Fourteen magnets of a drone's outrunner motor need a part around them that holds them and leads their field from pole to pole. They are arcs 2 mm thick, 8 mm high and 20° wide, 50.94 mm across their outer faces, and give about 1 T. Directly above them a spigot of the aluminium bell, also 50.94 mm in diameter and 2 mm high, enters the same part, and the bell's 55 mm shoulder rests on its end. Magnets and bell are bonded in. The rotor reaches 7,500 rpm and 0.8 N m in light rain. Every gram is flown on six motors, so mass counts; yearly need is 120.

The field needs iron, so this is mild steel, turned from tube to save chips and painted against rust. The 51 mm bore leaves 0.03 mm all round for the bond. A coat of paint would fill that, so the bore is masked and stays bare; the adhesive is spread over all of it and keeps the rust off between the magnets too. The height is 10 mm: 8 for the magnets and 2 for the bell's spigot. Rotation presses the magnets outward into the ring, so the bond only has to keep them from sliding.

The wall is a compromise. Half a magnet is about 4.5 mm wide; at 1 T its flux would need 4.5 x 1 / 2 = 2.2 mm of steel working at 2 T. I use 1.5 mm, 54 mm outside. The ring then saturates between the poles and some field leaks out, which costs torque that must be measured on the first motor. In return it weighs 19 g where a 2.2 mm wall would weigh 29 g, close to 60 g over six motors. Small chamfers on the outer edges ease handling.

The part in CadQuery (millimetres):

```python
"""Rotor ring; z runs up towards the bell from the underside of the motor's base, 11 mm below the ring."""

import cadquery as cq

LEAD_IN = 0.3
MOTOR_D = 54
STATOR_Z = 11
RING_BORE, RING_H = 51, 10

result = (
    cq.Workplane("XY", origin=(0, 0, STATOR_Z))
    .circle(MOTOR_D / 2)
    .extrude(RING_H)
    .edges("%CIRCLE")
    .chamfer(LEAD_IN)
    .faces(">Z")
    .workplane(centerOption="CenterOfBoundBox")
    .hole(RING_BORE)
)
```
